- Keeps dirt from slipping past the edge of a lift-out filter in a pool robot's tub.
- Neighbour 1: the filter frame's PP flange, 2 mm thick. Take its underside as z 0.
- Neighbour 2: the tub's wall, 3 mm outside the flange's edge all round. The outline is stepped, about 321 × 301 mm overall, and is supplied as a drawing.
- The filter is pushed straight down into place and pulled up for rinsing, often by wet hands, so it must not stick.
- Must take up uneven gaps of a few tenths of a millimetre.
- Suction across it is below 1 kPa.
- It must stay on the frame for life, in chlorinated water.
- Needed: 50,000 a year.

The gap is long, stepped and slightly uneven, while the pressure is tiny. A thin wiping lip suits this better than a compressed cord, which would push back all along the wall and make the filter hard to seat.

TPE is injected over the flange's edge, so there is no loose seal to lose while rinsing. It covers the edge and a 2 mm strip on top of the flange, which gives the joint two faces.

From there the lip slopes outward and up across the 3 mm gap. Free, it reaches 0.6 mm beyond the tub's wall. Pushing the filter down bends the lip upward, and the interference takes up the unevenness. The mould parts round the lip's tip.

The part in CadQuery (millimetres):

```python
"""Filter seal. A soft lip, moulded over the flange's edge, that the tub's wall bends upward all round.
The flange's underside, the brief's z 0, lies at z 60.5 here."""

import math
import cadquery as cq

WALL = 2.5
LEDGE_Z = 60.5
DRAIN_X = -187
FRAME_T = 2
FILTER_GAP, LIP_SQUEEZE = 3, 0.6  # between flange and tub
TUB_OPENING = [
    (DRAIN_X + WALL, 60.4), (-203.2, 61.1, 0.2), (-195.4, 90.1, 39.5), (-180.3, 101.9, 0.2), (-172.9, 97.5), (-76.7, 97.5), (-69.2, 102), (-65.3, 111.5), (-63.5, 147, 0.2), (-50, 149.1),
    (-37.1, 150.3, 0.2), (-37.1, 134.1), (37.1, 134.1), (37.1, 150.3, 0.2), (50, 149.1), (63.5, 147, 0.2), (65.3, 111.5), (69.2, 102), (76.7, 97.5), (117.8, 97.5, 0.2),
]


def outline(points, at, grow=0.0):
    """A closed wire at height at through corners (u, v, radius), moved outward by grow."""
    p = [complex(*q[:2]) for q in points]
    hand = math.copysign(1, sum((p[i - 1].conjugate() * p[i]).imag for i in range(len(p))))
    marks = []
    for i, q in enumerate(points):
        a, b = p[i] - p[i - 1], p[(i + 1) % len(p)] - p[i]
        a, b = a / abs(a), b / abs(b)
        turn = b / a
        half = math.atan2(turn.imag, turn.real) / 2
        out, convex = -1j * hand * (a + b) / abs(a + b), math.copysign(1, half * hand)
        corner = p[i] + out * grow / math.cos(half)
        r = max(q[2] + convex * grow, 0.2) if len(q) > 2 and q[2] else 0
        leg = r * abs(math.tan(half))
        marks.append((corner - a * leg, corner - convex * out * r * (1 / math.cos(half) - 1), corner + b * leg, r))
    spot = lambda c: (c.real, c.imag)
    wire = cq.Workplane("XY", origin=(0, 0, at)).moveTo(*spot(marks[0][0]))
    for (start, middle, end, r), following in zip(marks, marks[1:] + marks[:1]):
        if r:
            wire = wire.threePointArc(spot(middle), spot(end))
        wire = wire.lineTo(*spot(following[0]))
    return wire.close()


def about_u(half):
    """The whole of an outline that is symmetric about its u axis."""
    return half + [(q[0], -q[1], *q[2:]) for q in half[::-1] if q[1]]


def lofted(points, stages, ruled=True):
    """A loft through one outline at stages (height, growth)."""
    return cq.Workplane(obj=cq.Solid.makeLoft([outline(points, at, grow).val() for at, grow in stages], ruled))


edge, top, opening = -FILTER_GAP, LEDGE_Z + FRAME_T, about_u(TUB_OPENING)
seal = (
    lofted(opening, [(LEDGE_Z, edge + 1.2), (top - 0.4, LIP_SQUEEZE), (top + 0.3, LIP_SQUEEZE)])
    .cut(lofted(opening, [(top - 1, edge + 1), (top + 0.3, LIP_SQUEEZE - 0.3)]))
    .union(outline(opening, top - 1.5, edge + 0.9).extrude(3.5))
    .cut(outline(opening, LEDGE_Z, edge).extrude(FRAME_T))
    .cut(outline(opening, top, edge - 2).extrude(3))
)

result = seal
```
